Please design the support for the servo that turns a small robot arm about its vertical axis. That axis is the datum, with x to the right and y to the rear.

The servo hangs its shaft downward on the axis. Its 40.8 × 20 mm body is centred at y = -10.2, and its four M4 lug holes are at x = ±5, y = 14.05 and -34.45. The lugs rest on your part, held by M4 screws with nuts beneath. Under the lugs at each end, a rib 1.4 mm wide runs out 4 mm from the body along x = 0.

Three standoffs with M3 threads carry it, at (8.5, 21), (-8.5, 21) and (-19.2, -12). A crank and rod swing past at x = 16 and beyond, and the screw that joins them reaches in to x = 14. Its nut, 6.3 mm across, reaches in to x = 14.5. At their lowest, the middle of both is 3 mm above the face that the lugs rest on.

The shaft slides into a horn that is already fixed below. It must find its own centre before anything is tightened. The reaction is 1.47 N m at stall. Indoor use, 1,000 a year.

Everything lies in one plane, so a flat 2 mm plate of 5052-H32 does the job. It is laser-cut, and the servo's holes are drilled in a jig.

The centring decides the holes. Those over the standoffs are 4 mm for M3 screws, so the plate can shift 0.5 mm any way while the spline settles in its horn. The lug holes are a close 4.3 mm, because the servo should not move on the plate.

The window is 41.2 × 20.5 mm, with narrow notches at its ends for the ribs on the servo's lugs. On the right the plate stops at x = 13.5, which leaves 2.5 mm to the crank, 0.5 mm to the tip of its screw and a 3.25 mm strip beside the window. A full shift to the right would use up that 0.5 mm, but the M3 screw stays 3 - 1.5 = 1.5 mm above the plate. Its nut dips 3.15 - 3 = 0.15 mm below the top face, and is 1 mm away, or 0.5 mm after the full shift. On the left it widens to x = -24 to take in the third standoff. The outside corners are rounded for handling.

The model, in build123d:

```python
"""Base servo plate."""

import math
from build123d import *

SHEET = 2
M4_CLOSE = 4.3
M3_FLOAT = 4  # a hole whose play lets a servo's plate find the shaft that the servo drives
SERVO_MID = 10.2
LUG_PITCH = 48.5
LUG_ACROSS = 10
SERVO_LUGS = [(SERVO_MID + i * LUG_PITCH / 2, j * LUG_ACROSS / 2) for i in (-1, 1) for j in (-1, 1)]
WINDOW_L, WINDOW_W, WINDOW_R = 41.2, 20.5, 1.5
POST_R = 22.6
POST_ANGLES = (68, 112, 212, 328)
POSTS = [(POST_R * math.cos(math.radians(a)), POST_R * math.sin(math.radians(a))) for a in POST_ANGLES]
SHELF_POSTS = POSTS[:3]  # the fourth place has no standoff, as the crank and rod pass there


def outline(corners):
    """A polygon; a corner with a third number is rounded by it."""
    with BuildSketch() as s:
        Polygon(*[c[:2] for c in corners], align=None)
        for x, y, radius in (c for c in corners if len(c) == 3):
            fillet(s.vertices().sort_by_distance((x, y, 0))[0], radius)
    return s.sketch


def servo_window():
    """Window for a standard servo, about its shaft, with notches for the ribs on its lugs."""
    with BuildSketch() as s:
        with Locations((SERVO_MID, 0)):
            RectangleRounded(WINDOW_L, WINDOW_W, WINDOW_R)
            SlotOverall(WINDOW_L + 9, 2.2)
    return s.sketch


SHELF_HOLES = [(y, -x) for x, y in SERVO_LUGS]


def base_servo_plate_outline():  # its right edge is cut back to let the crank and the rod by
    with BuildSketch() as s:
        add(outline([(-11, -39.5, 2), (11, -39.5, 2), (13.5, -36.5, 2), (13.5, 26.5, 3), (-13.5, 26.5, 3), (-13.5, 3, 3), (-24, -7, 3), (-24, -22, 3)]))
        add(Rot(0, 0, -90) * servo_window(), mode=Mode.SUBTRACT)
        with Locations(*SHELF_POSTS):
            Circle(M3_FLOAT / 2, mode=Mode.SUBTRACT)
    return s.sketch


with BuildPart() as p:
    extrude(base_servo_plate_outline(), amount=SHEET)
    with Locations(*SHELF_HOLES):
        Hole(M4_CLOSE / 2)

result = p.part
```
